This rail runs lengthwise on a survey boat's deck frame and carries a battery tray and an outboard drive. Eighty a year.

Take x forward from midships. The rail lies on two clamp supports at x −440 and 440, each with two M6 screws from below, 60 apart along the rail. Feet of the same pitch stand on top at x −150, 40 and 440; those at 440 share the support's screws. The rail's top must be 38 above its underside. At x −500 its end meets a 12 mm aluminium plate that holds the drive.

A strike on the drive bends the rail at that end; allow 400 N m in the nearer rail of the pair. Salt spray. The screws will be tightened hard, and often by hirers.

A square tube gives flat seats above and below and bends well in both directions, so I take 38 × 38 × 3 in 6061-T6, sawn to 980 mm from x −500 to 480. It welds to the drive's plate.

Eight screw holes lie 30 either side of each station. Hard tightening would crush a hollow rail, so every hole is 6.6 in the top wall and 12.2 in the bottom wall. A 12 mm spacer tube slips in from below and takes the clamping force.

The smallest section is at the hole at x −470. With both walls drilled, about 3,480 mm³ is left, so 400 N m gives 115 MPa, where T6 yields at about 240. The weld is nearer its limit: the full 4,550 mm³ sees 88 MPa, and welding softens the metal there to a yield of about 110 MPa, which leaves a quarter in hand. The softening can reach 30 mm, as far as the middle of that hole. If it does, the outermost metal there just begins to yield, but the section as a whole bears about 500 N m before it folds. The cut ends have a 0.3 break, since hands meet them.

The part in CadQuery (millimetres):

```python
"""Side rail."""

import cadquery as cq

SIDES = (-1, 1)
CLEAR = {3: 3.4, 4: 4.5, 5: 5.5, 6: 6.6, 8: 9, 10: 11}
EDGE_BREAK = 0.3  # on the edges of the cut ends; the rail is too large to tumble
STATION = 440
RAIL = 38
RAIL_WALL = 3
RAIL_FORE = 480
CRUSH_HOLE = 12.2
SIDE_RAIL_AFT = -500
PAD_PITCH = 60
TRAY_AFT_PAD = 40
ARCH_X = -150
SIDE_STATIONS = (-STATION, ARCH_X, TRAY_AFT_PAD, STATION)


def drill(points, d, depth):
    return (
        cq.Workplane("XY", origin=(0, 0, -RAIL / 2))
        .pushPoints(points)
        .circle(d / 2)
        .extrude(depth)
    )


def rail_holes(stations):
    return [(x + s * PAD_PITCH / 2, 0) for x in stations for s in SIDES]


aft = SIDE_RAIL_AFT
stations = SIDE_STATIONS

tube = (
    cq.Workplane("YZ", origin=(aft, 0, 0))
    .rect(RAIL, RAIL)
    .rect(RAIL - 2 * RAIL_WALL, RAIL - 2 * RAIL_WALL)
    .extrude(RAIL_FORE - aft)
    .faces("<X or >X")
    .edges()
    .chamfer(EDGE_BREAK)
    .cut(drill(rail_holes(stations), CLEAR[6], RAIL))
    .cut(drill(rail_holes(stations), CRUSH_HOLE, RAIL_WALL))
)

result = tube
```
